A brittle beam-splitter plate lies in an aluminium cell in a space telescope. Keep it off the metal.

- Plate: 198 x 122 mm, corners 24 mm, 300 g.
- The cell's ledge supports it from below and leaves an opening of 186 x 114 mm for the light. You may reach up to 2 mm into that opening.
- The cell's wall stands 0.6 mm outside the plate all round. On cooling to about 80 K this closes by 0.4 mm, and nothing may then touch the wall.
- Height between ledge and plate: 0.5 mm.
- A spring leaf presses the plate down with about 170 N.
- 15 g at launch; the piece must not creep out of place.
- Needed: one a year.

The cushion is a flat ring of 0.5 mm PET film, cut by laser. The film is softer than the plate, so it keeps hard metal edges off it.

Its outer edge is flush with the plate, 198 x 122 mm, and it is stuck to the plate and not to the cell. It therefore moves with the plate as the cell shrinks, and the last 0.2 mm of gap stays open.

The ring is 5 mm wide all round. On the long sides the ledge supports only 4 mm of that, so 1 mm shows in the opening, which is allowed. The 170 N spreads over the roughly 2,600 mm² that lie on the ledge, or about 0.07 MPa, far too little to squeeze the film out. One closed ring also leaves no ends to lift.

CAD program (CadQuery, mm):

```python
"""Glass cushion. Stuck on the dichroic's margin, flush with its edge, so that nothing reaches the cell's wall, warm or cold."""

import cadquery as cq

GLASS = (198, 122, 5.5)
CUSHION_T = 0.5


def glass_outline(by=0):
    return (
        cq.Workplane("XY")
        .rect(GLASS[0] + 2 * by, GLASS[1] + 2 * by)
        .extrude(CUSHION_T)
        .edges("|Z")
        .fillet(24 + by)
    )


outside = 0

ring = glass_outline(outside).cut(glass_outline(-5))

result = ring
```
